Parts being wet-blasted stand on a slotted floor; this is its front half. x runs from the cabinet's middle toward the door, y back from the cabinet's front, z up from the supports. These are a ledge from y 9 to 22 and two 25 mm square tubes centred on y 220 and 430. The rear half starts at y 431. Below z 0 the hopper's sides stand at x ±428. From z 4 upward the door frame reaches in to x 418; the plate must lift past it and leave through a doorway 599 mm wide. The heaviest job is a 450 mm cube of 50 kg, 491 N, lying flat. Slurry and spent abrasive must fall through, and the plate must not creep when work is pushed about. One person lifts it out for cleaning. Make 200 a year.

Wet grit would soon strip a coating, so I use bare 304 stainless, 2.5 mm thick. Laser cutting and two folds need no special tool.

The plate is 844 × 420 mm, which passes the doorway. It sits 5 mm off the middle, so its edge at x 417 clears the door frame by 1 mm.

The slots are 60 × 14 mm and run front to back. Between them, 28 mm webs bridge the 185 mm gaps between supports. A 450 mm cube lying flat at the front reaches over both tubes, so they take its weight directly. A narrow foot between two tubes is still to be tested.

At each side a tab 182 mm long drops between the tubes with 1.5 mm to spare at each end, and stops creep forward or back. Sideways, 12 mm of play remains. One slot near the door is widened to 22 mm for the fingers. It is centred on y 141, where no support lies under it, so its whole length of 62 mm is open. In the middle row it would lie across the tube at y 220, which would leave only 19.5 and 17.5 mm open at its ends: too little for a hand to lift by. The wider slot narrows the web beside it to 24 mm, so a narrow foot is to be tested there too. The plate weighs about 0.284 m² × 2.5 mm × 7,900 kg/m³ = 5.6 kg.

CAD program (build123d, mm):

```python
"""Floor plate, drawn about its own middle, which lies at x -5, y 219 in the cabinet; z = 0 is its underside."""

from build123d import *

NZ = (0, 0, -1)
BAR_Y = (220, 430, 640, 830)
FLOOR_X, FLOOR_W, FLOOR_D, FLOOR_T = -5, 844, 420, 2.5  # off the middle, to lift past the door frame
FLOOR_Y = [BAR_Y[1] + side * (FLOOR_D / 2 + 1) for side in (-1, 1)]
FLOOR_SLOT, FLOOR_SLOTS = (60, 14), (42, 78, 19, 5)  # length and width; pitches and counts
FLOOR_TAB_L, FLOOR_TAB_H, FLOOR_RELIEF = 182, 22, 3  # each plate has a tab at each side, which drops between two bars
FLOOR_TAB_Y = [(near + far) / 2 - y for near, far, y in zip(BAR_Y, BAR_Y[1:], FLOOR_Y)]
FINGER_SLOT_W, FLOOR_NOTCH = 22, 40  # to lift it by; for the riser hose
RISER_X, RISER_Y = 346, 790  # where the riser hose passes the floor
CUT = Mode.SUBTRACT


def floor_outline(rear):
    """What stays flat of the front or the rear floor plate."""
    hose_x, hose_y = RISER_X - FLOOR_X, RISER_Y - FLOOR_Y[1]
    slots = [place for place in GridLocations(*FLOOR_SLOTS) if not rear or (place.position - Vector(hose_x, hose_y)).length > FLOOR_NOTCH]
    with BuildSketch() as outline:
        RectangleRounded(FLOOR_W, FLOOR_D, 6)
        with Locations(*slots):
            SlotOverall(*FLOOR_SLOT, rotation=90, mode=CUT)  # the webs span from bar to bar
        with Locations((max(place.position.X for place in slots), -FLOOR_SLOTS[1])):  # a row forward of the middle one, which lies over a bar
            SlotOverall(FLOOR_SLOT[0] + 2, FINGER_SLOT_W, rotation=90, mode=CUT)
        with Locations(*[(side * FLOOR_W / 2, FLOOR_TAB_Y[rear]) for side in (-1, 1)]):
            Rectangle(4 * FLOOR_T, FLOOR_TAB_L + 2 * FLOOR_RELIEF, mode=CUT)
        if rear:
            SlotCenterPoint((hose_x, FLOOR_D / 2), (hose_x, hose_y), FLOOR_NOTCH, mode=CUT)
    return outline.sketch


def sheet_fold(plane, length, thick):
    """The section of a flange folded from a sheet: the sheet's face lies on x = 0, the flange's on y = 0."""
    bend = 2 * thick
    with BuildSketch(plane) as fold:
        with BuildLine():
            Polyline((bend, 0), (length, 0), (length, thick), (bend, thick))
            RadiusArc((bend, thick), (thick, bend), thick)
            Line((thick, bend), (0, bend))
            RadiusArc((0, bend), (bend, 0), -bend)
        make_face()
    return fold.sketch


rear = False

with BuildPart() as plate:
    extrude(floor_outline(rear), FLOOR_T)
    for side in (-1, 1):
        extrude(sheet_fold(Plane((side * FLOOR_W / 2, FLOOR_TAB_Y[rear], FLOOR_T), NZ, (0, side, 0)), FLOOR_TAB_H, FLOOR_T), FLOOR_TAB_L / 2, both=True)

result = plate.part
```
